The lid of a toy's drive gearbox also carries the motor. Datum: the output shaft's axis and the case's top face; x forward, y left. The 2 mm shaft end passes through the lid and needs a bearing there. Two fixed 2 mm gear pins, at (-15.8, -0.3) and (-7.7, 4.4), end 0.6 mm above the face; their gears end 0.2 and 3.4 mm below it. The upper 2 mm of the farther pin's gear is a wheel 14.7 mm across. The case has screw holes at (-6.5, -8.3) and (-18.5, 11). The upright motor, at (-23.9, -4.9), has a 20 mm can with flats 15 mm apart, a 6 mm nose and its mounting face 6.1 mm up. Its pinion, 6.2 mm across, reaches 1 mm above the datum face. A strap holds it down by screws 15.5 mm to each side in y, 10.2 mm above the motor's face. All screws are 2.3 mm tapping screws, 8 mm long. Parts over 13 mm high must stay behind x = -13. Motor stall torque is 3.8 mN m. Yearly need: 100,000.

Gear centres depend on this piece, so bearing, pin holes and motor seat are all in one moulding of PA6, which also runs well against a greased steel shaft. The plate is 1.4 mm thick, with a 2.15 mm bore for the shaft. The two pins enter blind tapered holes, 2.1 mm across where the pins end: they locate the lid and are shut in by it. Round the nearer pin a boss hangs down 3.2 mm and stops its gear 0.2 mm above its running place. It is only 3.8 mm across, as the other pin's wheel passes it at 0.13 mm.

The motor stands on a 1.5 mm floor with a hole for its nose, and a pocket below leaves room for the pinion. A cradle 10 mm deep takes the stall torque on the can's flats. Six thin ribs grip the can with 0.05 mm of interference, so small differences in the can are crushed out.

Two posts take the strap's screws. A web 2.4 mm thick ties them to the cradle, as free posts this tall would bend.

The part in CadQuery (millimetres):

```python
"""Drive lid, in the toy's coordinates: the output shaft's axis is at SWIVEL (50, 0), the case's top face at z = LID_Z (35.4)."""

from math import cos, radians, sin
import cadquery as cq

THIN = 1.3
DRAFT = 1
RIB_DRAFT = 0.6
PILOT = 1.95
BOSS = 4.6
CLEAR = 2.5
PIN_DRAFT = 0.7
GRIP = 0.05
LEAD_IN = 0.3
RUN, MESH = 0.15, 0.12                                  # play on a gear's bearing; spur gears stand MESH closer, as their teeth push that play apart
MODULE = 0.5
PINION_TEETH = 10
PIN = 2
GEAR_PIN_L = 12
PIN_BORE = PIN + RUN
CAN_D = 20
CAN_FLATS = 15
NOSE_D = 6
CRADLE = 10
STRAP_SEAT = 10.2
STRAP_SCREW = 15.5
SWIVEL = (50, 0)
OUTPUT_TEETH = 26
COMPOUND_TEETH = 28
GEAR_Z = 26.6
GEAR_STEP = 3.2
GEAR_PIN_Z = 24
LID_Z = 35.4
DRIVE_MOTOR_Z = 41.5
CASE_PLAN = [(21.1, -11.4, 4.5), (55, -11.4, 5), (59.3, -4, 5), (59.3, 5, 5), (47.5, 14.4, 5), (27, 14.4, 3), (21.1, 2, 3)]
LID_SCREWS = [(43.5, -8.3), (31.5, 11)]


def level(z, at=(0, 0)):
    return cq.Workplane("XY", origin=(*at, z))


def zrods(spots, z0, z1, d, draft=0):
    """Round posts or holes from z0 to z1, d across at z0, narrowing toward z1 by their draft."""
    return level(z0).pushPoints(spots).circle(d / 2).extrude(z1 - z0, taper=draft)


def rounded(x, y, r):
    return cq.Sketch().rect(x, y).vertices().fillet(r).reset()


def polar(at, r, angle):
    return (at[0] + r * cos(radians(angle)), at[1] + r * sin(radians(angle)))


def centres(wheel):
    """From a wheel's axis to its pinion's."""
    return MODULE * (wheel + PINION_TEETH) / 2 - MESH


SECOND = polar(SWIVEL, centres(OUTPUT_TEETH), 150)
FIRST = polar(SECOND, centres(COMPOUND_TEETH), 210)
DRIVE_MOTOR = polar(FIRST, centres(COMPOUND_TEETH), 210)


def case_plate(z0, z1, play):
    """A plate in the case's plan, smaller by the play all round."""
    plate = (
        level(z0)
        .polyline([(x, y) for x, y, _ in CASE_PLAN])
        .close()
        .offset2D(-play, "intersection")
        .extrude(z1 - z0)
    )
    for x, y, r in CASE_PLAN:
        corner = cq.selectors.NearestToPointSelector((x, y, (z0 + z1) / 2))
        plate = plate.edges("|Z").edges(corner).fillet(r - play)
    return plate


def cradle_room(at, floor, mouth):
    """The pocket of a motor, with six ribs that grip its can."""
    flat, rib = CAN_FLATS / 2, 0.6 - GRIP / 2
    ribs = [(s * (flat + rib), t * 4) for s in (1, -1) for t in (1, -1)] + [(0, t * (CAN_D / 2 + rib)) for t in (1, -1)]
    flats = level(mouth).rect(CAN_FLATS + 0.7, 40).extrude(floor - mouth, taper=DRAFT)
    return (
        zrods([(0, 0)], mouth, floor, CAN_D + 0.7, DRAFT)
        .intersect(flats)
        .cut(zrods(ribs, mouth - 0.5, floor, 1.2))
        .translate((*at, 0))
    )


def under_cradle():
    """The room of the motor's pinion."""
    x0, x1 = DRIVE_MOTOR[0] - CAN_FLATS / 2, FIRST[0] - 1.9
    return (
        level(LID_Z, ((x0 + x1) / 2, DRIVE_MOTOR[1]))
        .placeSketch(rounded(x1 - x0, CAN_D, 4.8))
        .extrude(DRIVE_MOTOR_Z - 1.5 - LID_Z, taper=DRAFT)
    )


def zbore(at, z0, z1, d, lead=LEAD_IN):
    """A hole from its mouth at z0, which has a lead-in, to z1."""
    return (
        cq.Workplane("XZ", origin=(*at, z0))
        .polyline([(0, 0), (d / 2 + lead, 0), (d / 2, lead), (d / 2, z1 - z0), (0, z1 - z0)])
        .close()
        .revolve(360, (0, 0, 0), (0, 1, 0))
    )


def strap_screws():
    return [(DRIVE_MOTOR[0], DRIVE_MOTOR[1] + s * STRAP_SCREW) for s in (1, -1)]


top, seat = LID_Z + THIN + 0.1, DRIVE_MOTOR_Z + STRAP_SEAT
rim = DRIVE_MOTOR_Z + CRADLE

cradle = (
    level(LID_Z, DRIVE_MOTOR)
    .placeSketch(rounded(CAN_FLATS + 2 * (THIN + 0.4), CAN_D + 2 * (THIN + 0.4), 6.4))
    .extrude(rim - LID_Z, taper=PIN_DRAFT)
)
web = level(LID_Z, DRIVE_MOTOR).rect(2.4, 2 * STRAP_SCREW).extrude(rim - LID_Z, taper=PIN_DRAFT)

lid = (
    case_plate(LID_Z, top, 0.13)
    .union(cradle)
    .union(web)
    .union(zrods(strap_screws(), LID_Z, seat, BOSS + 0.3, RIB_DRAFT))
    .cut(zrods(strap_screws(), seat, seat - 11, PILOT, PIN_DRAFT))
    .cut(cradle_room(DRIVE_MOTOR, DRIVE_MOTOR_Z, rim))
    .cut(under_cradle())
    .cut(zrods([DRIVE_MOTOR], LID_Z, DRIVE_MOTOR_Z + 1, NOSE_D + 0.12))
    .cut(zbore(SWIVEL, LID_Z, top, PIN_BORE))      # the output shaft's upper bearing
    .union(zrods([SECOND], LID_Z, GEAR_Z + GEAR_STEP + 2.4, 3.8))
    .cut(zrods([FIRST, SECOND], GEAR_Z + GEAR_STEP + 2.4, GEAR_PIN_Z + GEAR_PIN_L + 0.15, PIN + 0.2, PIN_DRAFT))      # the pins locate the lid
    .cut(zrods(LID_SCREWS, LID_Z - 1, top + 1, CLEAR))
)

result = lid
```
